The most loaded pinion of a servo drives its output wheel. It carries a brass wheel of its own and turns on a fixed pin. Datum: the pinion's end at the brass wheel, z 0; mm.
- Pin: hardened, Ø2, right through.
- Brass wheel: bore 5.5, z 0 to 2.2; it brings in 0.30 N·m at stall and must not slip.
- Output wheel: brass, 32 teeth, module 0.5, 20 degrees, shift +0.05, z 2.6 to 6.6, at 11 centres. Ratio 32 : 11, 95 N on the teeth, backlash near 0.03.
- Another gear's end lies at z 6.45.
- 205 rpm, both directions, greased for life.
- The bore must stay true after all work is done. Yearly need: 50,000.

Eleven teeth follow from the ratio. Each of them works almost three times as often as a tooth of the wheel, so the pinion is steel while the wheel is brass. I take 42CrMo4 heat-treated to 30 HRC as bar: it can still be reamed and hobbed, and no later quench moves the bore.

A shift of 0.45 clears the undercut that 11 teeth would have, and opens the mesh to 11 mm centres. Those slightly spread centres and 0.015 of thinning on the steel teeth make the backlash, so the brass teeth stay full. Root to bore is 1.3 mm of wall.

The teeth are hobbed over the whole 6.4 mm. On the first 2.2 mm the blank is turned down to 5.53, and the stubs left there press into the brass wheel's bore with 0.03 mm of interference. The full teeth behind them form its shoulder. They are 4.2 mm long and overlap the output wheel by 3.8 mm.

The bore is reamed to 2.02 and chamfered at both ends, a close running fit on the pin.

The part in FreeCAD (millimetres):

```python
"""Third pinion."""

import math

import FreeCAD as App
import Part
from FreeCAD import Vector

PRESSURE_ANGLE = 20
PINION_3 = (0.5, 11, 0.45, 0.015)  # module, count, shift, thinning
PIN_D = 2
RUNNING_BORE, PRESS = PIN_D + 0.02, 0.03  # reamed bore; press of the brass wheel on the stubs
GEAR_BREAK = 0.1
RUNNING_BREAK = 0.2
WHEEL_3_FACE = 2.2
WHEEL_3_BORE = 5.5
PINION_3_FACE = 4.2


def tip_d(teeth):
    module, count, shift, _ = teeth
    return module * (count + 2 + 2 * shift)


def gear_outline(teeth):
    """Involute teeth, the first of them on +x."""
    module, count, shift, thinning = teeth
    angle, pitch_r, tip_r = math.radians(PRESSURE_ANGLE), module * count / 2, tip_d(teeth) / 2
    base_r, root_r = pitch_r * math.cos(angle), tip_r - 2.25 * module
    thickness = module * (math.pi / 2 + 2 * shift * math.tan(angle)) - thinning

    def half_angle(r):
        roll = math.acos(min(base_r / r, 1))
        return thickness / (2 * pitch_r) + math.tan(angle) - angle - math.tan(roll) + roll

    def spot(r, turn):
        return Vector(r * math.cos(turn), r * math.sin(turn), 0)

    start_r, pitch = base_r + 0.1 * module, 2 * math.pi / count
    flank = (start_r, start_r + 0.4 * (tip_r - start_r), tip_r)
    edges = []
    for k in range(count):
        rising = [spot(r, k * pitch - half_angle(r)) for r in flank]
        falling = [spot(r, k * pitch + half_angle(r)) for r in reversed(flank)]
        gap = [spot(root_r, k * pitch + turn) for turn in (half_angle(start_r), pitch / 2, pitch - half_angle(start_r))]
        edges += [
            Part.Arc(*rising).toShape(),
            Part.Arc(rising[-1], spot(tip_r, k * pitch), falling[0]).toShape(),
            Part.Arc(*falling).toShape(),
            Part.LineSegment(falling[-1], gap[0]).toShape(),
            Part.Arc(*gap).toShape(),
            Part.LineSegment(gap[-1], spot(start_r, (k + 1) * pitch - half_angle(start_r))).toShape(),
        ]
    return Part.Face(Part.Wire(edges))


def half_section(points):
    """A turned outline of (radius, height) points beside the Z axis."""
    return Part.Face(Part.makePolygon([Vector(r, 0, z) for r, z in points + points[:1]]))


teeth = PINION_3
face = PINION_3_FACE
wheel_bore = WHEEL_3_BORE
seat_l = WHEEL_3_FACE
bore = RUNNING_BORE

seat_r = (wheel_bore + PRESS) / 2
pinion = gear_outline(teeth).extrude(Vector(0, 0, seat_l + face))
turned = half_section([(seat_r - GEAR_BREAK, 0), (tip_d(teeth), 0), (tip_d(teeth), seat_l), (seat_r, seat_l), (seat_r, GEAR_BREAK)])
pinion = pinion.cut(turned.revolve(Vector(0, 0, 0), Vector(0, 0, 1), 360))
pinion = pinion.cut(Part.makeCylinder(bore / 2, seat_l + face)).removeSplitter()

# the bore's rims are the only full circles
rims = [e for e in pinion.Edges if isinstance(e.Curve, Part.Circle) and len(e.Vertexes) == 1]
pinion = pinion.makeChamfer(RUNNING_BREAK, rims)

result = pinion
Part.show(result)
```
